A vacuum gripper hangs under a robot's tool flange. This part carries the suction plate and houses the ejector. Origin: flange centre, z down, mm.

- Flange ISO 9409-1-50-4-M6: four M6 threads on a 50 circle, at 45° to x; a 6 mm dowel at x = 25. An air hose comes down the centre.
- Suction plate: top at z = 44, M5 threads at (±72, ±52.5). Other screw heads stand on it from x = ±120 outward.
- Ejector: 84 × 30 × 24 high, on the plate at (0, 52.5). Its 6 mm hose enters its −y side at z = 32, and it blows its exhaust toward +y.
- A 2.5 mm cable comes down at x = −70.5.
- Load: a 20 kg case, 300 high, gripped at z = 87; up to 7.5 m/s² sideways in a power failure.
- Every gram counts against the arm's payload.
- 100 a year.

The worst moment at the flange is 20 kg × 7.5 m/s² × 0.237 m = 36 N m. The flange's screws stand 35 mm apart, two to a side, so that is about 500 N each. Strength is easy here, so I design for weight.

I mill an open box from a block of 6061-T6, 160 × 150 × 44 mm. At 100 a year this needs no tool, and there are no seams to work loose. The walls are 3 mm and the roof is 8 mm, where the flange's screws clamp. The pocket is 36 mm high, 12 mm more than the ejector, so the hose can turn from the centre into the ejector's side on a 19 mm radius.

The four corners stay solid as posts for the M5 screws. Counterbores 25 mm deep let short screws do and hide their heads. The pocket's inner corners have an 8.5 mm radius, so a 16 mm cutter can clear it.

The roof has a 22 mm hole for the hose and a 6 mm one for the cable's grommet. Three 8 mm holes in the +y wall let the exhaust out.

The part in build123d (millimetres):

```python
"""Gripper body. Here z points up from the flange's face, so the brief's z = 44 is z = -44."""

from dataclasses import dataclass
from functools import cache
from math import cos, radians, sin
from build123d import *

CLEARANCE = {2.5: 2.9, 3: 3.4, 4: 4.5, 5: 5.5, 6: 6.6, 8: 9.0, 10: 11.0, 12: 13.5, 16: 17.5}
COUNTERBORE = {3: 6.5, 4: 8, 5: 10, 6: 11, 8: 15, 10: 18, 12: 20}
DRILL_POINT = 0.3  # height of a 118 degree point over the diameter
LEAD_IN = 0.5
DOWN = (0, 0, -1)
FRONT = (0, -1, 0)


@dataclass(frozen=True)
class Drilling:
    """A hole from its mouth along a direction. m: tapped, `depth` of thread. sink: countersink. bore: counterbore (diameter, depth)."""

    at: tuple
    along: tuple
    d: float
    depth: float
    m: float = 0
    pitch: float = 0
    blind: bool = False
    sink: float = 0
    bore: tuple = ()
    reamed: bool = False


def clear(at, along, m, depth, **more):
    return Drilling(tuple(at), tuple(along), CLEARANCE[m], depth, **more)


def drilled_depth(hole):
    return hole.depth + 3 * hole.pitch * hole.blind


def drill(holes):
    """Cuts the holes from the part that is being built."""
    cutters = []
    for hole in holes:
        r, end = (hole.m or hole.d) / 2, drilled_depth(hole)
        if hole.sink and hole.bore:
            wide, seat = hole.bore
            side = [(wide / 2, 0), (wide / 2, seat - DRILL_POINT * (wide - hole.sink)), (hole.sink / 2, seat), (r, seat + hole.sink / 2 - r)]
        elif hole.sink:
            side = [(hole.sink / 2 + LEAD_IN, -LEAD_IN), (r, hole.sink / 2 - r)]
        elif hole.bore:
            side = [(hole.bore[0] / 2, 0), (hole.bore[0] / 2, hole.bore[1]), (r, hole.bore[1])]
        else:
            side = [(r, 0)]
        side.append((r, hole.depth))
        if hole.m and hole.blind:
            side += [(hole.d / 2, hole.depth), (hole.d / 2, end)]
        outline = [(0, side[0][1]), *side, (0, end + DRILL_POINT * hole.d * hole.blind)]
        cutters.append(Plane(hole.at, z_dir=hole.along).location * Solid.revolve(section(outline), 360, Axis.Z))
    add(cutters, mode=Mode.SUBTRACT)


def polar(r, angle, z=0):
    return (r * cos(radians(angle)), r * sin(radians(angle)), z)


def circle_of(count, diameter, z, start=0):
    return [polar(diameter / 2, start + k * 360 / count, z) for k in range(count)]


def corners(x, y, z=0):
    return [(i * x, j * y, z) for i in (-1, 1) for j in (-1, 1)]


def section(points):
    """Half section of a round piece, from (radius, z) corners."""
    return Face(Wire.make_polygon([(r, 0, z) for r, z in points]))


TOOL_CIRCLE = 50
TOOL_DOWEL = 6


def tool_bolts(z):
    return circle_of(4, TOOL_CIRCLE, z, 45)


GRIPPER_BODY = (160, 150, 44)
GRIPPER_WALL = 3
GRIPPER_ROOF = 8
GRIPPER_CORNER = 10
GRIPPER_POST = 9  # from the axis of a boss's screw to the pocket
GRIPPER_SINK = 25  # depth of the counterbores in them
CUP_GRID = (8, 5, 35, 35)  # along, across and their pitches
CUP_LANDS = [(k - (CUP_GRID[1] - 2) / 2) * CUP_GRID[3] for k in range(CUP_GRID[1] - 1)]  # between the rows, where the screws go
GRIPPER_LEAD = (-70.5, 6)  # where the ejector's cable comes through the roof, and its hole
GRIPPER_BOLTS = (GRIPPER_BODY[0] / 2 - GRIPPER_POST + 1, CUP_LANDS[-1])


def gripper_room():
    """The pocket in the body, between the four bosses."""
    x, y, boss = GRIPPER_BODY[0] / 2 - GRIPPER_WALL, GRIPPER_BODY[1] / 2 - GRIPPER_WALL, GRIPPER_BOLTS[1]
    with BuildSketch() as room:
        RectangleRounded(2 * (GRIPPER_BOLTS[0] - GRIPPER_POST), 2 * y, 8.5)
        RectangleRounded(2 * x, 2 * (boss - GRIPPER_POST), 8.5)
    return room.sketch


def gripper_body_holes():
    return ([clear(p, DOWN, 6, GRIPPER_ROOF) for p in tool_bolts(0)] + [Drilling((TOOL_CIRCLE / 2, 0, 0), DOWN, TOOL_DOWEL + 0.1, GRIPPER_ROOF), Drilling((0, 0, 0), DOWN, 22, GRIPPER_ROOF)]
            + [Drilling((GRIPPER_LEAD[0], 0, 0), DOWN, GRIPPER_LEAD[1], GRIPPER_ROOF)]
            + [clear(p, DOWN, 5, GRIPPER_BODY[2], bore=(COUNTERBORE[5], GRIPPER_SINK)) for p in corners(*GRIPPER_BOLTS)]
            + [Drilling((x, GRIPPER_BODY[1] / 2, -GRIPPER_BODY[2] + 14), FRONT, 8, GRIPPER_WALL) for x in (-16, 0, 16)])  # the ejector's exhaust


@cache
def make_gripper_body():
    width, depth, height = GRIPPER_BODY
    with BuildPart() as body:
        with BuildSketch():
            RectangleRounded(width, depth, GRIPPER_CORNER)
        extrude(amount=-height)
        extrude(Pos(0, 0, -height) * gripper_room(), height - GRIPPER_ROOF, mode=Mode.SUBTRACT)
        drill(gripper_body_holes())
    return body.part


result = make_gripper_body()
```
